In a furnace's tilting cylinder the rod stands still on a clevis while the barrel climbs it by 1,084 mm; it is pressed with 54 kN in work and 123 kN at the relief valve's 80 bar, and runs in a bush and seals for 70 mm. From the clevis's top face, a bore of 56 mm goes 40 down, and the piston's lower face sits 1,403 up, with a seat of 52 mm, 30 deep, and an M48 x 2 thread above it. Oil at 19 l/min arrives at the foot, 20 below the clevis's face, through a G3/8 valve that seals on a flat 24 mm face, and must reach the space above the piston. An M10 lock screw in the clevis holds the foot at the valve's height, a quarter turn anticlockwise from it as seen from above; 20 rods are needed a year.

The oil has to pass the piston, so the rod itself is the pipe. A 16 mm bore is gun-drilled from the top and meets the G3/8 port in the foot; the oil flows at 1.6 m/s.

The material is C45, turned, induction-hardened, ground and chromed for the seals. As a column of 1,535 mm from clevis pin to piston it would buckle at about 1.0 MN, eight times the relief load.

Shoulders carry the force at both ends. The foot's spigot is 39 mm long in a 40 mm bore, so the shoulder seats first: 123 kN on 958 mm² is 128 MPa. The thread only holds the piston down.

The upper seat has an O-ring groove, so oil cannot leak past the thread. The port has a 24 mm spot face, and a shallow hole takes a lock screw.

The part in FreeCAD (millimetres):

```python
"""Piston rod."""

import math
import FreeCAD as App
import Part
from FreeCAD import Vector


def tan(degrees):
    return math.tan(math.radians(degrees))


X, Y, Z = Vector(1, 0, 0), Vector(0, 1, 0), Vector(0, 0, 1)
ORIGIN = Vector(0, 0, 0)
G3_8 = 16.66
CORE = {G3_8: 15.25}
DRILL_POINT = 118
EDGE = 1
RAM_PIN_Z = 420
TRUNNION_Z = 630
CHEEK_UP = 85
CLEVIS_HEAD_H = 47
ROD_Z = RAM_PIN_Z + CHEEK_UP + CLEVIS_HEAD_H
ROD_D, ROD_BORE, ROD_SPIGOT_D, ROD_SPIGOT_L, ROD_PORT_DEEP, ROD_LOCK_DEEP = 70, 16, 56, 40, 16, 3
ROD_FACE_D = 24
ROD_FACE_DEEP = 3
PILOT_D, PILOT_L, PILOT_GROOVE_D, PILOT_GROOVE_W = 52, 25, 47.2, 4  # the piston's seat and its O-ring
ROD_THREAD, ROD_THREAD_L, RELIEF_D, RELIEF_L, SEAT_PLAY = 48, 55, 45, 5, 0.05
ROD_THREAD_Z, LEAD_IN, THREAD_START = PILOT_L + RELIEF_L, 2, 1.5
PISTON_Z = 1325


def bore(at, way, d, depth):
    return Part.makeCylinder(d / 2, depth, at, way)


ROD_L = TRUNNION_Z + PISTON_Z - ROD_Z
ROD_PORT_Z = -ROD_SPIGOT_L / 2
OIL_WAY_END, ROD_TOP = ROD_PORT_Z - G3_8 / 2, ROD_L + ROD_THREAD_Z + ROD_THREAD_L

spigot_r = (ROD_SPIGOT_D - SEAT_PLAY) / 2
spigot_end = 1 - ROD_SPIGOT_L
pilot_r = (PILOT_D - SEAT_PLAY) / 2
pilot_top = ROD_L + PILOT_L
groove_z = ROD_L + PILOT_L / 2 - PILOT_GROOVE_W / 2

# half section: radius, z
section = [
    (0, spigot_end),
    (spigot_r - EDGE, spigot_end),
    (spigot_r, spigot_end + EDGE),
    (spigot_r, 0),
    (ROD_D / 2 - LEAD_IN, 0),
    (ROD_D / 2, LEAD_IN),
    (ROD_D / 2, ROD_L - LEAD_IN),
    (ROD_D / 2 - LEAD_IN, ROD_L),
    (pilot_r, ROD_L),
    (pilot_r, groove_z),
    (PILOT_GROOVE_D / 2, groove_z),
    (PILOT_GROOVE_D / 2, groove_z + PILOT_GROOVE_W),
    (pilot_r, groove_z + PILOT_GROOVE_W),
    (pilot_r, pilot_top - EDGE),
    (pilot_r - EDGE, pilot_top),
    (RELIEF_D / 2, pilot_top),
    (RELIEF_D / 2, ROD_L + ROD_THREAD_Z),
    (ROD_THREAD / 2, ROD_L + ROD_THREAD_Z),
    (ROD_THREAD / 2, ROD_TOP - THREAD_START),
    (ROD_THREAD / 2 - THREAD_START, ROD_TOP),
    (ROD_BORE / 2, ROD_TOP),  # oil way
    (ROD_BORE / 2, OIL_WAY_END),
    (0, OIL_WAY_END - ROD_BORE / 2 / tan(DRILL_POINT / 2)),
]
points = [Vector(r, 0, z) for r, z in section]
rod = Part.Face(Part.makePolygon(points + points[:1])).revolve(ORIGIN, Z, 360)

port_face = Vector(0, ROD_SPIGOT_D / 2, ROD_PORT_Z)
for tool in (
    bore(Vector(0, 0, ROD_PORT_Z), Y, CORE[G3_8], ROD_D),
    bore(port_face, -Y, G3_8, ROD_PORT_DEEP),
    bore(port_face, -Y, ROD_FACE_D, ROD_FACE_DEEP),
    bore(Vector(-ROD_SPIGOT_D / 2, 0, ROD_PORT_Z), X, 10.5, ROD_LOCK_DEEP),  # seat of the lock screw
):
    rod = rod.cut(tool)

result = rod.removeSplitter()
Part.show(result)
```
